We need the low front member of the inspection station's frame. It spans 420 mm between two 60 mm square steel posts. Measure x from the left post's inner face (left as seen from behind), depth from the posts' front faces and height from the floor. The posts start at 75 mm.

A 12 mm castor plate meets the member's back, 30 mm behind the front, from x = 0 to 124. Its top is at 115 mm, and the left post holds it too. The wheel can stand as far out as x = 110, or 76 mm behind the member. On an uneven floor this castor may take half of the station's 370 kg.

Two keepers for a 4 kg lift-off panel sit on top at 115 mm, centred at x = 53 and 363. Each has screw holes 24 mm either side of its centre, 12 mm behind the front. We need 40 a year, one per station.

Posts, castor plate and keepers set a box 420 long, 30 deep and 40 high. Rectangular tube of 30 x 40 x 2 fills it. I choose S235 because it is welded to a steel frame, and at 40 a year a saw and a drill are all the tooling it needs.

The castor decides the strength. Half the station is 370 x 9.81 / 2 = 1,815 N. If the sill took all of it at x = 110, the moment would be 1,815 x 110 x 310 / 420 = 147 N m. With a section modulus of 2,750 mm³ that is 54 MPa. A wheel 91 mm behind the sill's middle also twists it, with 1,815 x 91 / (2 x 1,064 x 2) = 39 MPa of shear. Together they count as 86 MPa, well below the steel's 235.

Four 2.8 mm pilot holes in the top wall take 3.5 mm tapping screws for the keepers. They also let hot air out while the ends are welded shut. The sill is powder coated with the frame.

CAD program (CadQuery, mm):

```python
"""Front sill.

x starts at the left post's inner face. y = 0 is at mid-depth, 15 mm behind the posts' front faces, and y runs to the front.
z = 0 is at mid-height, 95 mm above the floor.
"""

import cadquery as cq

FRONT = 1015  # the panel's outer face, from the station's rear face
KNEE_X = 780


def about(centre, size):
    return centre - size / 2, centre + size / 2


def mid(span):
    return sum(span) / 2


INSET = 20  # the frame lies this far behind the panels' faces
SILL_Z = (75, 115)
POST = 60
LEFT_X, FRONT_POST_X = 80, 560  # centres of the posts
FRONT_Y = FRONT - INSET - POST / 2
LEFT, FORE = about(LEFT_X, POST), about(FRONT_Y, POST)
FRONT_SILL_X, FRONT_SILL_Y = (LEFT[1], FRONT_POST_X - POST / 2), (FRONT_Y, FORE[1])
KEEPER_T = 1.5

wall = 2
corner = 2 * wall
length = FRONT_SILL_X[1] - FRONT_SILL_X[0]
width = FRONT_SILL_Y[1] - FRONT_SILL_Y[0]
height = SILL_Z[1] - SILL_Z[0]

# pilot holes for tapping screws
hooks = (310, 620)
pilot_y = FRONT - INSET - 12 - mid(FRONT_SILL_Y)
pilots = [(KNEE_X + 3 - hook + x - FRONT_SILL_X[0], pilot_y) for hook in hooks for x in (-24, 24)]
reach = 9.5 - KEEPER_T

outside = cq.Workplane("YZ").rect(width, height).extrude(length).edges("|X").fillet(corner)
inside = (
    cq.Workplane("YZ")
    .rect(width - 2 * wall, height - 2 * wall)
    .extrude(length)
    .edges("|X")
    .fillet(corner - wall)
)
pilot_holes = (
    cq.Workplane("XY", origin=(0, 0, height / 2))
    .pushPoints(pilots)
    .circle(2.8 / 2)
    .extrude(-reach)
)

result = outside.cut(inside).cut(pilot_holes)
```
